Where a motor's cable leaves its round body, something must close the opening to IP40 and keep the jacket off the metal. Separate clamping takes any pull.

- Cable: 6.5 mm across, leaving radially.
- Opening: a U-shaped notch in a wall 3 mm thick. It is 8.6 mm wide, with its round end centred on the cable and its sides opening by 2.5° each.
- A flat steel edge closes the U, 4.3 mm from the cable's axis, when the body is assembled.
- Inside the wall is a pocket 11.6 mm wide and 2.5 mm deep.
- Outside, the body's rear face lies 7.3 mm from the cable's axis.
- The case reaches 80 °C.
- 10,000 a year, slipped onto the cable before the body is closed.

EPDM stands 80 °C and stays elastic, and compression moulding suits this small, thick part.

The neck has the notch's own shape: round at the bottom, with two filled corners toward the steel edge. A plain round neck would leave those corners open. It is 0.3 mm oversize all round. Between notch and jacket its wall goes from 1.35 to 1.05 mm, a squeeze of 22%, so closing the body seals the opening without adhesive. The bore equals the cable, at 6.5 mm.

A flange on each side of the 3 mm wall holds the part in place. The outer one is 13 mm across and 2 mm thick; it covers the notch's edge and stays 0.8 mm short of the rear face. The inner one, 11 mm by 1.5 mm, fits in the pocket with room to spare.

The part in build123d (millimetres):

```python
"""Grommet. Drawn free. z = 0 is the body's outside, and the steel edge that closes the notch presses on the neck's flat, at -X."""

import math
from build123d import *

EDGE, FINE_EDGE = 0.4, 0.2  # edge radii
DRAFT_IN = 2.5
CABLE_D = 6.5
GROMMET_D, GROMMET_T = 13, 2
NOTCH_W, GROMMET_WALL = 8.6, 3
GROMMET_SQUEEZE, GROMMET_NECK_R = 0.3, 1  # 22% of the neck's wall, between notch and jacket
GROMMET_INNER_D, GROMMET_INNER_T = 11, 1.5
GROMMET_BORE = CABLE_D


def lean(height, angle):
    """How far a face at this angle moves sideways over this height."""
    return abs(height) * math.tan(math.radians(angle))


def outline(points):
    """A face through (x, y) or (x, y, corner radius)."""
    face = Face(Wire.make_polygon([p[:2] for p in points]))
    for x, y, r in (p for p in points if len(p) == 3):
        face = face.fillet_2d(r, [face.vertices().sort_by_distance((x, y, 0))[0]])
    return face if face.normal_at().Z > 0 else -face


bore, neck, inside = GROMMET_BORE / 2, NOTCH_W / 2 + GROMMET_SQUEEZE, -GROMMET_WALL - GROMMET_INNER_T
mouth = neck + lean(neck, DRAFT_IN)
with BuildPart() as grommet:
    with BuildSketch(Plane.XZ):
        add(outline([(bore, GROMMET_T, EDGE), (GROMMET_D / 2, GROMMET_T, EDGE), (GROMMET_D / 2, 0, EDGE), (neck, 0), (neck, -GROMMET_WALL),
                     (GROMMET_INNER_D / 2, -GROMMET_WALL, EDGE), (GROMMET_INNER_D / 2, inside, EDGE), (bore, inside, FINE_EDGE)]))
    revolve(axis=Axis.Z)
    with BuildSketch():  # the neck fills the corners of the notch
        add(outline([(0, -neck), (0, neck), (-neck, mouth, GROMMET_NECK_R), (-neck, -mouth, GROMMET_NECK_R)]))
        Circle(bore, mode=Mode.SUBTRACT)
    extrude(amount=-GROMMET_WALL)

result = grommet.part
```
